- Two folding arms of a quadcopter need an end stop, open and folded. This part gives both, and keeps the plates above and below the arms apart.
- Datum: centre of the frame, this end toward +y, in mm.
- Arms: 6 thick, pivots at (±31, 40.5). Their tails are 0.1 thinner.
- Open, each tail's flank runs 8 from the pivot axis, at 51.5° to the centre line. An M3 screw locks the tail 22 from the pivot, with 0.2 of play to find its hole. The gap between the tails' ends is 3.5 wide at y 27.5 and 6.2 at y 21.9, before their corners are rounded.
- Folded by 55°, a flat on each arm's root, 9 from the pivot axis, runs from (±22.0, 40.4) to (±21.6, 46.1).
- Two 3 mm spring pins in the lower plate: (±6.5, 36.3).
- M3 clamping screws: (±13, 40.5) and (0, 22.4).
- Worst push: 20 N at an arm's end, 134 from its pivot, against the folded stop.
- Used outdoors; 1,000 a year.

The spacer must be as thick as the arms, and sheet varies from one to the next. So the block is routed from the same 6 mm phenolic sheet as the arms that it serves.

The open stop touches each tail only 24 mm and more from the pivot, beyond the lock hole. An error there is smaller at the hole, which helps the screw to enter. The rest of the flank stands back by up to 0.4 mm, so it can't touch first.

The block's two ends stop the folded roots. The lever there is only about 5 mm, so 20 N at the arm's end becomes about 500 N. The end therefore bears over the full thickness.

A tongue runs between the tails to the centre screw, so that the screw clamps solid material instead of bending the plates. The pins locate the block, and the holes for the outer screws are 3.4 mm, loose enough not to fight them.

The model, in build123d:

```python
"""Stop block. Built as it is cut, with its underside up."""

import math
from build123d import *

PIVOT = (31, 40.5)
OPEN_ANGLE = 51.5  # from the centre line
FOLD_LIMIT = 55  # the arms fold a little past parallel before they meet their stops
ARM_T = 6
MID_POST = (13, 40.5)
TIE_Y = 22.4  # the screw on the centre line
M3_CLEAR = 3.2
M3_FREE = 3.4
LEAD_IN = 0.4  # at the mouths of the pin holes
PIN_D = 3
ROOT_W = 9
TAIL_W = 8
STOP_PAD_U, FLANK_RELIEF = -24, 0.5  # the tail meets it only beyond the lock hole, so that an error at the stop is smaller at the hole
BLOCK_PIN = (6.5, 36.3)
BLOCK_R = 2.2  # inside corners
BLOCK_END = (3.5, 6.7)  # along the flat of the folded root
BLOCK_BACK = [(20.4, 46.5, 0.8), (18.8, 45.3, BLOCK_R), (10, 45.3, 2), (5, 40.3, BLOCK_R)]
TONGUE, TONGUE_ROOT_X = (3.2, 19.8, 2.4), 1.4  # fills the sandwich round the centre screw
SIN, COS = math.sin(math.radians(OPEN_ANGLE)), math.cos(math.radians(OPEN_ANGLE))


def pair(x, y):
    return [(x, y), (-x, y)]


def on_body(u, w, fold=0):
    """Where a point of the front right arm lies on the body."""
    sin, cos = math.sin(math.radians(OPEN_ANGLE - fold)), math.cos(math.radians(OPEN_ANGLE - fold))
    return PIVOT[0] + u * sin - w * cos, PIVOT[1] + u * cos + w * sin


def tail_side(x):
    """The point at x on the side of the open arm's tail."""
    return on_body((x - PIVOT[0] + TAIL_W * COS) / SIN, TAIL_W)


def left_of(corners):
    return [(-x, y, r) for x, y, r in reversed(corners)]


def rounded(corners):
    """A face through corners, each with its radius."""
    with BuildSketch() as face:
        Polygon(*[c[:2] for c in corners], align=None)
        for x, y, radius in corners:
            if radius:
                fillet(face.vertices().sort_by_distance((x, y, 0))[0], radius)
    return face.sketch


def mouth(d):
    return d + 2 * LEAD_IN


def block_corners():
    # The tails of the open arms rest on the block's pads, and the flats of the folded roots on its ends
    heel, toe = (Vector(*on_body(u, ROOT_W, FOLD_LIMIT)) for u in BLOCK_END)
    pad_end, flank_end = Vector(*on_body(STOP_PAD_U, TAIL_W)), Vector(*on_body(0, TAIL_W + FLANK_RELIEF))
    corner = Axis(heel, toe - heel).intersect(Axis(pad_end, flank_end - pad_end))
    right = [TONGUE, (*tail_side(TONGUE_ROOT_X), BLOCK_R), (pad_end.X, pad_end.Y, 0), (corner.X, corner.Y, 0.5), (toe.X, toe.Y, 0.5)] + BLOCK_BACK
    return right + left_of(right)


with BuildPart() as block:
    extrude(rounded(block_corners()), ARM_T)
    with Locations(*pair(*MID_POST)):
        Hole(M3_FREE / 2)
    with Locations((0, TIE_Y)):
        Hole(M3_CLEAR / 2)
    with Locations((0, 0, ARM_T)), Locations(*pair(*BLOCK_PIN)):
        CounterSinkHole(PIN_D / 2, mouth(PIN_D) / 2, counter_sink_angle=90)

result = block.part
```
